Forty times a year we need the front 110 mm of a drone's body: a pointed cap that guides cooling air in and keeps rain out. It sits on a 4 mm frame. From the frame's front face, its centre line and the floor level, the body there is 136 mm wide and reaches 73 mm up and 61 mm down. The frame offers two M4 screw holes at ±26 mm, 20 mm down; a Ø6.3 locating hole 50 mm up; and an air opening 64 by 26 mm, centred 24 mm up. A foam ring, Ø90 to Ø100 and 3 mm thick, seals round it, centred 11 mm up. A belly hatch, 1.2 mm thick, needs an M4 fixing on the keel 18 mm behind the face, reached through a notch 16 mm wide in the frame's lower edge, open below, with its top 44 mm down. About 7 litres of air a second must pass at 110 km/h. The tip senses air pressure, which a Ø3 tube takes aft through the air opening, and satellite antennas behind need a clear view.

This is a hollow shape with ports, bosses and a tongue, and it must let radio through. Powder-printed PA12 makes it in one piece without a mould.

The wall is 2.2 mm, and the first 14 mm are solid round the Ø3 pressure port. Three slots of 44 × 8 mm under the chin give 1,015 mm², so 7 litres a second enter at about 7 m/s, against 30 m/s of flight speed. The air then rises to a 70 × 34 mm opening in the 4.5 mm back wall. Its lower edge is 3 mm above floor level, so drops strike the wall below it and leave by a Ø3 drain.

A groove 2.1 mm deep squeezes the 3 mm foam ring by 30%. A Ø6 peg locates the cap, and two bosses take melted-in M4 inserts. These Ø11 bosses reach up to 1.5 mm under the groove, so they start 3 mm below the back face, inside the wall. Starting 1 mm below it, they would leave the groove only 1 mm deep there, which crushes the foam's inner edge to a third. A tongue 14 mm wide and 12 mm thick reaches 27 mm back through the frame and holds the hatch's insert.

The part in build123d (millimetres):

```python
"""Nose cap. Radio-transparent cap with the pitot port at its tip; a peg and two screws hold it to the nose frame, and its tongue carries the fore hatch.

Cooling air enters at its chin and rises to the opening in its back wall; rain strikes the wall under that opening, and drains.

x runs aft from the nose tip, so the frame's front face is at x = 110; z runs up from floor level."""

import math
from collections import namedtuple
from build123d import *

def sin(degrees):
    return math.sin(math.radians(degrees))


def cos(degrees):
    return math.cos(math.radians(degrees))


def tan(degrees):
    return math.tan(math.radians(degrees))


SIDES = (1, -1)  # starboard, port
BOND = 0.1
PITCH = {3: 0.5, 4: 0.7, 5: 0.8, 6: 1, 8: 1.25, 10: 1.5, 12: 1.75}
HATCH_T = 1.2
POD = [  # x, half width, upper chine, crown, belly depth, belly half width
    (0, 6, 2, 6, 6, 3), (4, 14, 4, 14, 14, 7), (16, 27, 7, 27, 26, 12), (50, 46, 15, 48, 43, 22), (110, 68, 28, 73, 61, 34),
    (250, 96, 66, 111, 79, 53), (420, 116, 99, 145, 87, 68), (620, 125, 123, 173, 87, 75), (880, 125, 149, 196, 87, 75),
    (1090, 125, 160, 205, 87, 75), (1760, 125, 160, 205, 87, 75)]
CROWN_ARC, CHINE_R = 70, 8
CAP_X = POD[4][0]
FRAME_T = 4
GASKET_D = (90, 100)
GASKET_SEAT = 2.1
GASKET_Z = 11
INLET_X, INLET_SLOT, INLET_PITCH, INLET_SLOTS, CAP_DRAIN_X, CAP_DRAIN_D = 48, (44, 8), 11, 3, 102, 3  # ram air for the power unit and the batteries enters under the nose
Drilling = namedtuple("Drilling", "at along d depth thread flat ream sink", defaults=(0, False, False, 0))
AFT = (1, 0, 0)
FORE = (-1, 0, 0)


def drill(holes):
    """Cuts holes into the part that is being built. A tapped hole has its major diameter as deep as "thread", and its core beyond."""
    cores = [(hole, hole.d - PITCH[hole.d] if hole.thread else hole.d, hole.depth) for hole in holes]
    for cuts in ([(hole, hole.d, hole.thread) for hole in holes if hole.thread], cores):
        if cuts:
            add([Solid.make_cylinder(d / 2, depth, Plane(hole.at, z_dir=hole.along)) for hole, d, depth in cuts], mode=Mode.SUBTRACT)
    for hole in (hole for hole in holes if hole.sink):
        add(Solid.make_cone(hole.sink / 2 + 1, 1, hole.sink / 2, Plane(hole.at, z_dir=hole.along).offset(-1)), mode=Mode.SUBTRACT)


def between(rows, x):
    """A row's sizes at x, on curves that pass through all rows and never overshoot them."""
    k = max(i for i in range(len(rows) - 1) if i == 0 or rows[i][0] <= x)

    def slope(i, j):
        rates = [(rows[m + 1][j] - rows[m][j]) / (rows[m + 1][0] - rows[m][0]) for m in (i - 1, i) if 0 <= m < len(rows) - 1]
        return rates[0] if len(rates) == 1 else 2 * rates[0] * rates[1] / sum(rates) if rates[0] * rates[1] > 0 else 0

    h = rows[k + 1][0] - rows[k][0]
    t = (x - rows[k][0]) / h
    return [(1 + 2 * t) * (1 - t) ** 2 * rows[k][j] + t * (1 - t) ** 2 * h * slope(k, j) + t * t * (3 - 2 * t) * rows[k + 1][j] + t * t * (t - 1) * h * slope(k + 1, j) for j in range(1, len(rows[0]))]


def steps(a, b, count):
    return [a + (b - a) * k / count for k in range(count + 1)]


def curve(points):
    """A line through two points, an arc through three, or a spline through more."""
    points = [Vector(p) for p in points]
    if len(points) > 3:
        return Edge.make_spline(points, parameters=list(range(len(points))))
    return Edge.make_three_point_arc(*points) if len(points) == 3 else Edge.make_line(*points)


def closed(runs):
    """A wire through runs of points, with lines where one run doesn't end at the next."""
    edges = []
    for run, after in zip(runs, runs[1:] + runs[:1]):
        edges.append(curve(run))
        if (Vector(run[-1]) - Vector(after[0])).length > 1e-6:
            edges.append(curve([run[-1], after[0]]))
    return Wire(edges)


def backward(runs):
    return [run[::-1] for run in runs[::-1]]


def lofted(wires, ruled=False, breaks=()):
    """A solid through closed sections, which may be as thin as a skin. Its faces end and begin anew at the sections numbered in breaks."""
    ends = [0, *breaks, len(wires) - 1]
    sides = [face for a, b in zip(ends, ends[1:]) for face in Shell.make_loft(wires[a:b + 1], ruled or b == a + 1).faces()]
    return Solid(Shell([*sides, Face(wires[0]), Face(wires[-1])])).fix()


HEAD = (Align.CENTER, Align.CENTER, Align.MAX)


def chine_arc(before, corner, after, radius):
    """Three points of the arc that rounds a corner."""
    corner = Vector(corner)
    a, b = ((Vector(p) - corner).normalized() for p in (before, after))
    half = a.get_angle(b) / 2
    return [tuple(p)[:2] for p in (corner + a * radius / tan(half), corner + (a + b).normalized() * radius * (1 / sin(half) - 1), corner + b * radius / tan(half))]


def upper_outline(x):
    w, chine, crown, _, _ = between(POD, x)
    arc = [(w * sin(a) / sin(CROWN_ARC), chine + (crown - chine) * (cos(a) - cos(CROWN_ARC)) / (1 - cos(CROWN_ARC))) for a in steps(0, CROWN_ARC, 8)]
    shoulder = chine_arc(arc[-2], arc[-1], (w, 0), min(CHINE_R, w / 5))
    return [[*arc[:-1], shoulder[0]], shoulder, [shoulder[-1], (w, 0)]]


def belly_outline(x):
    w, _, _, depth, foot = between(POD, x)
    bilge = chine_arc((w, 0), (foot, -depth), (0, -depth), min(CHINE_R, w / 5))
    return [[(w, 0), bilge[0]], bilge, [bilge[-1], (0, -depth)]]


def pod_outline(x):
    return upper_outline(x) + belly_outline(x)


def inset(outline, x, depth):
    """The outline at x, moved inward so that it lies depth under the sloping surface. Its ends stay in their planes."""
    def chain(at):
        runs = outline(at)
        return [Vector(runs[0][0]), *(Vector(p) for run in runs for p in run[1:])]

    here, ahead, behind = chain(x), chain(x + 0.1), chain(x - 0.1)
    walls = []
    for k in range(len(here) - 1):
        along = (here[k + 1] - here[k]).normalized()
        inward = Vector(along.Y, -along.X)
        rise = (ahead[k] + ahead[k + 1] - behind[k] - behind[k + 1]).dot(inward) / 0.4
        walls.append((inward, depth * math.hypot(1, rise)))
    first, last = ((Vector(1, 0) if abs(p.X) < 1e-6 else Vector(0, 1), 0) for p in (here[0], here[-1]))
    moved = []
    for p, (m, a), (n, b) in zip(here, [first, *walls], [*walls, last]):
        det = m.X * n.Y - m.Y * n.X
        shift = Vector(a * n.Y - b * m.Y, b * m.X - a * n.X) / det if abs(det) > 0.3 else (m * a + n * b) / (1 + m.dot(n))
        moved.append((p.X + shift.X, p.Y + shift.Y))
    runs, k = [], 0
    for run in outline(x):
        runs.append(moved[k:k + len(run)])
        k += len(run) - 1
    return runs


def both_halves(runs):
    """A half outline that ends on the centre line, completed; the run that crosses the centre line becomes one."""
    other = backward([[(-y, z) for y, z in run] for run in runs])
    keel = runs[-1][:-1] + other[0][1:] if len(runs[-1]) == 2 else runs[-1] + other[0][1:]
    whole = [*runs[:-1], keel, *other[1:]]
    return [whole[-1] + whole[0][1:], *whole[1:-1]] if abs(runs[0][0][0]) < 1e-6 else whole


def at_x(runs, x):
    return [[(x, y, z) for y, z in run] for run in runs]


def belly_point(x, depth=0.0):
    """The place on the keel at x, depth under the outside, with z pointing out of the belly."""
    slope = (between(POD, x + 1)[3] - between(POD, x - 1)[3]) / 2
    return Plane((x, 0, -between(POD, x)[3]), x_dir=(1, 0, -slope), z_dir=(-slope, 0, -1)).offset(-depth).location


def into(place, d, depth, **how):
    """A hole against the z of a place, as a screw at that place goes."""
    plane = Plane(place)
    return Drilling(tuple(plane.origin), tuple(-plane.z_dir), d, depth, **how)


TONGUE_X = CAP_X + 18
CAP_SCREWS, CAP_PEG_Z, INSERT_L = [(side * 26, -20) for side in SIDES], 50, 8

def body(depth, stations):
    return lofted([closed(at_x(both_halves(inset(pod_outline, x, depth) if depth else pod_outline(x)), x)) for x in stations])

with BuildPart() as cap:
    add(body(0, (0, 2.5, 7, 13, 21, 30, 40, 51, 62, 74, 86, 98, CAP_X)))
    add(body(2.2, steps(14, CAP_X - 4.5, 7)), mode=Mode.SUBTRACT)
    with BuildSketch(Plane.YZ.offset(CAP_X)):
        with Locations((0, 20)):
            RectangleRounded(70, 34, 10)
    extrude(amount=-6, mode=Mode.SUBTRACT)
    with BuildSketch(Plane(belly_point(INLET_X, -1))):
        with GridLocations(0, INLET_PITCH, 1, INLET_SLOTS):
            SlotOverall(*INLET_SLOT)
    extrude(amount=-10, mode=Mode.SUBTRACT)
    with BuildSketch(Plane.YZ.offset(CAP_X)):
        with Locations((0, GASKET_Z)):
            Circle(GASKET_D[1] / 2 + 0.5)
            Circle(GASKET_D[0] / 2 - 0.5, mode=Mode.SUBTRACT)
    extrude(amount=-GASKET_SEAT, mode=Mode.SUBTRACT)
    with BuildSketch(Plane.YZ.offset(CAP_X - 3)):  # the bosses start inside the back wall, under the groove's floor
        with Locations(CAP_SCREWS):
            Circle(5.5)
    extrude(amount=-INSERT_L - 1)
    with BuildSketch(Plane.YZ.offset(CAP_X)):
        with Locations((0, CAP_PEG_Z)):
            Circle(3)
    extrude(amount=FRAME_T + 2)
    with Locations(belly_point(TONGUE_X, HATCH_T + BOND) * Pos(-6.5, 0, 0)):
        Box(27, 14, INSERT_L + 4, align=HEAD)
    drill([Drilling((CAP_X, y, z), FORE, 5, INSERT_L + 2) for y, z in CAP_SCREWS])
    drill([into(belly_point(TONGUE_X, HATCH_T + BOND), 5, INSERT_L + 2), Drilling((-1, 0, 0), AFT, 3, 20)])  # pitot port
    drill([into(belly_point(CAP_DRAIN_X, -1), CAP_DRAIN_D, 5)])

result = cap.part
```
